Job: a shaft that drives both sides of a sliding cabin door at once, so that the door doesn't cock. 4,000 a year.

All positions are from the shaft's middle, along its axis.
- Plain plastic bushes, bore 8, from 159 to 164.5 on each side.
- Steel pinions, pitch radius 13, from 165 to 183 on each side. Their bore is 8 with a flat 3 from the centre. Each must be held on axially from outside.
- A belt pulley, bore 8, with an M4 set screw 129.25 from the middle. It sits on the left in one door and on the right in the other.

The door takes up to 60 N, so the torque reaches 0.78 N m, at about 80 rpm for a few turns. The two pinions must stay in step within 0.1 mm at the rack. Greased, indoors.

Under load both pinions take up the play of their flats the same way, so being in step is a matter of twist. Half the torque, 0.39 N m, travels about 303 mm from the pulley to the far pinion. In 8 mm steel that twists 0.004 rad, or 0.05 mm at the rack, so a solid bar of bore size is enough. Shear from those 0.39 N m is only 4 MPa in the round bar, which free-cutting steel bears easily.

The shaft is 366 mm long and ground to 7.95 mm, so it turns in the bushes and slides into the bores. Flats 18 mm long at both ends fit the pinions' bores and share one plane, which sets the teeth of both sides alike. They stop 0.5 mm short of the bushes, so the journals stay round.

A 12 mm flat under the set screw is milled on both sides of the middle; one shaft then suits either door. Each end has an M3 thread 9 mm deep for the screw that holds its pinion. Blackening protects it.

The model, in build123d:

```python
"""Cross shaft."""

from build123d import *

SHEET = 2  # folded frame pieces, bent at a radius of one thickness
END_TAP = {3: 9, 6: 14, 8: 16}  # thread depth in the ends of shafts and round posts
FRAME_IN = 161.5
FRAME_OUT = FRAME_IN + SHEET
RAIL_H = 10
ARM_X = FRAME_OUT + RAIL_H
ARM_T = 1.5
FACE_W = 8
RACK_X = ARM_X + ARM_T
SHAFT_D, SHAFT_PLAY, SHAFT_FLAT, PINION_HUB = 8, 0.05, 3, (16, 10)
PINION_L = FACE_W + PINION_HUB[1]
SHAFT_L = 2 * (RACK_X + FACE_W)
PULLEY_X = 125.5
SET_SCREW_OFF = 3.75
PULLEY_FLAT_L = 12
SIDES = (-1, 1)
CUT = Mode.SUBTRACT


def level(z):
    """Sketch in x and y; extrudes upward."""
    return Plane.XY.offset(z)


def beside(x):
    """Sketch in y and z; extrudes to the right."""
    return Plane.YZ.offset(x)


def discs(plane, points, d):
    with BuildSketch(plane) as sketch:
        with Locations(*points):
            Circle(d / 2)
    return sketch.sketch


def pads(plane, points, w, h, r=0):
    with BuildSketch(plane) as sketch:
        with Locations(*points):
            if not r:
                Rectangle(w, h)
            elif 2 * r >= min(w, h):
                SlotOverall(max(w, h), min(w, h), rotation=90 * (h > w))
            else:
                RectangleRounded(w, h, r)
    return sketch.sketch


def holes(plane, points, d, depth):
    extrude(discs(plane, points, d), depth, mode=CUT)


with BuildPart() as shaft:
    Cylinder((SHAFT_D - SHAFT_PLAY) / 2, SHAFT_L)
    chamfer(shaft.edges().filter_by(GeomType.CIRCLE), 0.5)
    for z, length in ((SHAFT_L / 2, 2 * PINION_L), (PULLEY_X + SET_SCREW_OFF, PULLEY_FLAT_L)):  # the journals between the flats stay round
        extrude(pads(beside(SHAFT_FLAT - SHAFT_PLAY / 2), [(0, s * z) for s in SIDES], SHAFT_D, length), SHAFT_D, mode=CUT)
    for s in SIDES:
        holes(level(s * SHAFT_L / 2), [(0, 0)], 3, -s * END_TAP[3])
        holes(level(s * SHAFT_L / 2), [(0, 0)], 2.5, -s * (END_TAP[3] + 3))

result = shaft.part
```
